- A plate between a servo's motor and its gears; it sets their distances. Datum: its upper face, case centre, z up; axes at x = 0.
- Case: 17.6 x 38.1 mm rebate, floor at z = -2.5. The top cover, same room, starts at z = 2.3 and must be located. Four 2 mm screws run up through the corners at (±7.5, ±17.75).
- Motor, y = 9.25: face at -2.5, nose 5 x 1.2 mm, 1.6 mm locating hole at x = 5.5, pinion up to 1.6.
- Gear 1, y = 0.25: 15.6 mm wheel at z = 0.35 to 1.35, meshing with that pinion; pin in a 7 x 1.7 mm bush, 177 N.
- Gear 2, above the motor: 2 mm pin from z = 3.3; rests at z = 6.45; hollow below, 7.9 mm bore.
- Output, y = -10.25: bearing, 6 mm bore, z = 1.85 to 4.35, 286 N.
- Sensor beneath it: 9.5 x 10 x 4.5 mm, face at -1.5, nose 4.6 x 0.6 mm, 3 mm shaft rising through the bearing, two 1.7 mm screws at x = ±6.35.
- Hold a circuit board down at (±6.7, -13.7), z = -20.8.
- 100,000 yearly.

Motor and gear 2 share an axis, while gear 1 has to pass between them. That calls for a bridge: its legs stand clear of gear 1's path by about 0.15 mm, and its roof starts at z = 1.9, above the pinion. Gear 1 slides in from the side. The bridge is 7.4 mm across, so gear 2's hollow turns round it with 0.25 mm to spare.

All this in one piece means moulding, in PA6-GF30. Taper locks in the mould keep its halves centred, because the motor's seat and the post must hold their distance from the centre pin.

The bearing sits on a 6 mm post, bored 3.3 mm for the sensor's shaft. At the foot of this seat 286 N x 1.25 mm gives about 19 MPa. The plate is 1.5 mm thick, ribbed, and 2.5 mm round the seats. A 1.5 mm peg sets the motor's angle. Rims at both ends rise into the top cover, cheeks hold the sensor, and two long legs reach the board.

CAD program (CadQuery, mm):

```python
"""Gear deck. z = 0 is the face under the gears."""

import math
import cadquery as cq

CASE_W = 20
CASE_L = 40.5
WALL = 1.2
DRAFT = 1
CORE_DRAFT = 0.5
BOTTOM_H = 5.5
MIDDLE_H = 21.8
SEAM_Z = BOTTOM_H + MIDDLE_H
ROOM_W, ROOM_L = CASE_W - 2 * WALL, CASE_L - 2 * WALL
SCREW_X, SCREW_Y = 7.5, 17.75  # four case screws from below
SCREW_CLEAR_D = 2.4
SPIGOT_H = 1
SPIGOT_PLAY = 0.05
STAGE_1 = (0.3, 9, 51, 0.08)
STAGE_4 = (0.5, 10, 32, 0.02)
OUTPUT_Y = (CASE_W - CASE_L) / 2
CENTRE_Y = OUTPUT_Y + STAGE_4[0] * (STAGE_4[1] + STAGE_4[2]) / 2
MOTOR_Y = CENTRE_Y + STAGE_1[0] * (STAGE_1[1] + STAGE_1[2]) / 2
WHEEL_1_H = 1
PINION_1_H = 2.2
STUB_PROUD = 0.05  # each gear's thrust face stands this far out of its wheel
CUP_H = 6.8
CUP_TOP_H = 2
GEAR_GAP, END_FLOAT = 0.35, 0.25  # between wheels that pass each other; along each axis, for two mouldings that hold 0.1
PIN_D, CENTRE_PIN_L, SHORT_PIN_L, PIN_PRESS = 2, 15, 10, 0.02
BUSH_D = 7
BUSH_L = 1.7
BUSH_NOSE_H = 0.3
BUSH_PRESS = 0.04  # the seat is this much smaller than the bush's knurl at its mean; the crests stand 0.1 higher and bite
EDGE_BREAK = 0.1
LEAD_IN = 0.3
BEARING_BORE_D = 6
BEARING_W = 2.5
HUB_H = 1.7
MOTOR_L = 18
MOTOR_NOSE_D = 5
MOTOR_KEY_X = 5.5
POT_W = 9.5
POT_L = 10
POT_H = 4.5
POT_NOSE_D = 4.6
POT_NOSE_H = 0.6
POT_SCREW_X = 6.35
POT_PILOT_D = 1.35
PAD_T = 0.3
BOARD_T = 1
DECK_H, DECK_PLATE, DECK_RIM, DECK_RIM_Y = 2.5, 1.5, 1, 11
DECK_SINK = 2.3  # its face lies this far under the seam
POST_BASE_D, POST_SHOULDER_D, POST_SHOULDER_H, POST_BORE_D, POST_RIB_L = 8, 6.9, 0.4, 3.3, 14.6
BRIDGE_D, BRIDGE_ROOF_D, BRIDGE_HOLE_D, BRIDGE_CLEAR_H = 7.4, 4.9, MOTOR_NOSE_D, 1.9
GEAR_1_WAY = 7.97  # half the way in which gear 1 slides under the bridge
CORE_WAY_W, CORE_WAY_T = 3.8, 1  # the mould forms the post's overhang above gear 1 through it
MOTOR_SEAT_D, BUSH_BOSS_D = 7.6, 9.4
PEG_D, PEG_H, PEG_BOSS_D = 1.5, 1.1, 2.6  # clocks the motor to half a degree, and with it the board
LEG_X, LEG_W, LEG_T = 6.7, 2.6, 1.2  # two legs hold the board's lead end down on the bottom cover's rests
POT_BOSS_D, POT_CHEEK_L, POT_PLAY, POT_GRIP = 3.6, 7, 0.05, 0.1
RIB_T = 1
REST_PITCH = 13.7
DECK_Z = SEAM_Z - DECK_SINK
DECK_FOOT_Z = DECK_Z - DECK_H
MOTOR_TAIL_Z = DECK_FOOT_Z - MOTOR_L
BOARD_Z = MOTOR_TAIL_Z - PAD_T - BOARD_T
POT_Z = DECK_Z - DECK_PLATE
WHEEL_1_Z = DECK_Z + BUSH_NOSE_H + STUB_PROUD
WHEEL_2_Z = WHEEL_1_Z + WHEEL_1_H + GEAR_GAP
PINION_3_Z = WHEEL_1_Z + WHEEL_1_H + PINION_1_H
OUTPUT_Z = PINION_3_Z
BRIDGE_Z = WHEEL_2_Z + CUP_H - CUP_TOP_H - STUB_PROUD
LOWER_BEARING_Z = OUTPUT_Z - HUB_H
CENTRE_PIN_Z = DECK_Z - BUSH_L
PIN_TOP_Z = CENTRE_PIN_Z + CENTRE_PIN_L
SHORT_PIN_Z = PIN_TOP_Z - SHORT_PIN_L
OUTER_EDGES = "<X or >X or <Y or >Y"  # those that lie on the sides and ends of a spigot


def tan(degrees):
    return math.tan(math.radians(degrees))


def at(x, y, z):
    return cq.Workplane("XY", origin=(x, y, z))


def cone(x, y, z, bottom_r, top_r, height):
    return cq.Workplane(obj=cq.Solid.makeCone(bottom_r, top_r, height, cq.Vector(x, y, z)))


def drafted_block(x, y, z, width, length, height):
    """A block that widens upwards by the core's draft."""
    growth = 2 * height * tan(CORE_DRAFT)
    return (
        at(x, y, z)
        .rect(width, length)
        .workplane(offset=height)
        .rect(width + growth, length + growth)
        .loft()
    )


def corner_blocks(z, height, radius):
    """The case's four corners, as far in as a circle of this radius about each screw."""
    size = CASE_W / 2
    return (
        at(0, 0, z)
        .rarray(2 * (SCREW_X - radius) + size, 2 * (SCREW_Y - radius) + size, 2, 2)
        .rect(size, size)
        .extrude(height)
        .edges("|Z")
        .fillet(radius)
    )


def spigot(z, height, inset=0.0):
    """What enters the middle case's rebates, and passes the screws."""
    return (
        at(0, 0, z)
        .rect(ROOM_W - 2 * (SPIGOT_PLAY + inset), ROOM_L - 2 * (SPIGOT_PLAY + inset))
        .extrude(height)
        .cut(corner_blocks(z, height, SCREW_CLEAR_D / 2 + inset))
    )


post, bridge = LOWER_BEARING_Z - DECK_Z, BRIDGE_Z - DECK_Z

# its foot, cut back where gear 1 passes
gear_1_edge_y = CENTRE_Y - GEAR_1_WAY
output_post = (
    cone(0, OUTPUT_Y, 0, POST_BASE_D / 2 + post * tan(DRAFT), POST_BASE_D / 2, post - POST_SHOULDER_H)
    .union(at(0, OUTPUT_Y, 0).circle(POST_SHOULDER_D / 2).extrude(post))
    .cut(at(0, gear_1_edge_y, 0).box(CASE_W, CASE_W, post, centered=(True, False, False)))
)
# the bearing's seat is a full round
bearing_seat = (
    at(0, OUTPUT_Y, post)
    .circle(BEARING_BORE_D / 2)
    .extrude(BEARING_W - EDGE_BREAK)
    .faces(">Z")
    .edges()
    .chamfer(LEAD_IN)
)
post_rib = (
    cq.Workplane("XZ", origin=(0, OUTPUT_Y, 0))
    .polyline([
        (-POST_RIB_L / 2, 0),
        (POST_RIB_L / 2, 0),
        (POST_SHOULDER_D / 2, post - POST_SHOULDER_H),
        (-POST_SHOULDER_D / 2, post - POST_SHOULDER_H),
    ])
    .close()
    .extrude(RIB_T / 2, both=True)
)
output_post = output_post.union(bearing_seat).union(post_rib)

pin_bridge = (
    # its legs
    cone(0, MOTOR_Y, 0, BRIDGE_D / 2, BRIDGE_D / 2 - bridge * tan(DRAFT), bridge)
    .cut(drafted_block(0, CENTRE_Y, 0, CASE_W, 2 * GEAR_1_WAY, bridge))
    # its roof
    .union(cone(0, MOTOR_Y, BRIDGE_CLEAR_H, BRIDGE_ROOF_D / 2, BRIDGE_ROOF_D / 2 - bridge * tan(DRAFT), bridge - BRIDGE_CLEAR_H))
)

deck = spigot(-DECK_H, DECK_H).faces("<Z").edges(OUTER_EDGES).chamfer(LEAD_IN)

# cored out from below, round the motor's seat and the bush
core_z = -DECK_PLATE - DECK_H
seats = (
    at(0, 0, core_z)
    .moveTo(0, MOTOR_Y).circle(MOTOR_SEAT_D / 2).extrude(DECK_H)
    .moveTo(0, MOTOR_Y).rect(CASE_W, RIB_T).extrude(DECK_H)
    .moveTo(MOTOR_KEY_X, MOTOR_Y).circle(PEG_BOSS_D / 2).extrude(DECK_H)
    .moveTo(0, CENTRE_Y).circle(BUSH_BOSS_D / 2).extrude(DECK_H)
    .moveTo(0, CENTRE_Y).rect(CASE_W, RIB_T).extrude(DECK_H)
    .moveTo(0, CENTRE_Y + ROOM_L / 2).rect(RIB_T, ROOM_L).extrude(DECK_H)
)
deck = deck.cut(spigot(core_z, DECK_H, DECK_RIM).cut(seats))

# peg for the motor
peg = (
    at(MOTOR_KEY_X, MOTOR_Y, -DECK_H - PEG_H)
    .circle(PEG_D / 2)
    .extrude(PEG_H)
    .faces("<Z")
    .edges()
    .chamfer(LEAD_IN)
)

# a rim at each end locates the top cover
rim_h = DECK_SINK + SPIGOT_H
rims = (
    spigot(0, rim_h)
    .cut(spigot(0, rim_h, DECK_RIM))
    .cut(at(0, 0, 0).rect(CASE_W, 2 * DECK_RIM_Y).extrude(rim_h))
    .faces(">Z")
    .edges(OUTER_EDGES)
    .chamfer(LEAD_IN)
)
deck = deck.union(peg).union(rims).union(output_post).union(pin_bridge)

# legs that stand on the board
for x in (-LEG_X, LEG_X):
    deck = deck.union(
        drafted_block(x, -REST_PITCH, BOARD_Z + BOARD_T - DECK_Z, LEG_W, LEG_T, POT_Z - BOARD_Z - BOARD_T)
    )

# cheeks beside the potentiometer, shorter than it so that the screws' heads clamp it
cheek_z, cheek_h = POT_GRIP - DECK_PLATE - POT_H, POT_H - POT_GRIP
cheek_growth = cheek_h * tan(CORE_DRAFT)
pot_gap = POT_W + 2 * (POT_PLAY + POT_H * tan(CORE_DRAFT))
cheeks = drafted_block(0, OUTPUT_Y, cheek_z, POT_W + 2 * (POT_PLAY + DECK_RIM), POT_CHEEK_L, cheek_h)
for x in (-POT_SCREW_X, POT_SCREW_X):
    cheeks = cheeks.union(cone(x, OUTPUT_Y, cheek_z, POT_BOSS_D / 2, POT_BOSS_D / 2 + cheek_growth, cheek_h))
cheeks = cheeks.cut(
    at(0, OUTPUT_Y, cheek_z)
    .rect(pot_gap, POT_L)
    .workplane(offset=cheek_h)
    .rect(pot_gap - 2 * cheek_growth, POT_L)
    .loft()
)
deck = deck.union(cheeks)

# the potentiometer's nose, the core's way, the post's bore and the screws' pilots
nose_h = POT_NOSE_H + END_FLOAT
bore = DECK_PLATE + post + BEARING_W
deck = (
    deck
    .cut(at(0, OUTPUT_Y, -DECK_PLATE).circle(POT_NOSE_D / 2 + POT_PLAY).extrude(nose_h))
    .cut(at(0, OUTPUT_Y, -DECK_PLATE).box(CORE_WAY_W, gear_1_edge_y - OUTPUT_Y, nose_h, centered=(True, False, False)))
    .cut(at(0, gear_1_edge_y, -DECK_PLATE).box(CORE_WAY_W, CORE_WAY_T, DECK_PLATE, centered=(True, False, False)))
    .cut(cone(0, OUTPUT_Y, -DECK_PLATE, POST_BORE_D / 2 + bore * tan(CORE_DRAFT), POST_BORE_D / 2, bore))
    .cut(
        at(0, OUTPUT_Y, -DECK_PLATE - POT_H)
        .pushPoints([(-POT_SCREW_X, 0), (POT_SCREW_X, 0)])
        .circle(POT_PILOT_D / 2)
        .extrude(POT_H + END_FLOAT)
    )
)

# the bush's seat
bush_r = (BUSH_D - BUSH_PRESS) / 2
deck = (
    deck
    .cut(at(0, CENTRE_Y, -BUSH_L).circle(bush_r).extrude(BUSH_L))
    .cut(cone(0, CENTRE_Y, -LEAD_IN, bush_r, bush_r + LEAD_IN, LEAD_IN))
)

# the motor's nose and the short pin above it
pin_r = (PIN_D - PIN_PRESS) / 2
deck = (
    deck
    .cut(at(0, MOTOR_Y, -DECK_H).circle(BRIDGE_HOLE_D / 2).extrude(BRIDGE_CLEAR_H + DECK_H))
    .cut(at(0, MOTOR_Y, SHORT_PIN_Z - DECK_Z).circle(pin_r).extrude(SHORT_PIN_L))
    .cut(cone(0, MOTOR_Y, bridge - LEAD_IN, pin_r, pin_r + LEAD_IN, LEAD_IN))
    .cut(cone(0, MOTOR_Y, -DECK_H, BRIDGE_HOLE_D / 2 + LEAD_IN, BRIDGE_HOLE_D / 2, LEAD_IN))
)

result = deck
```
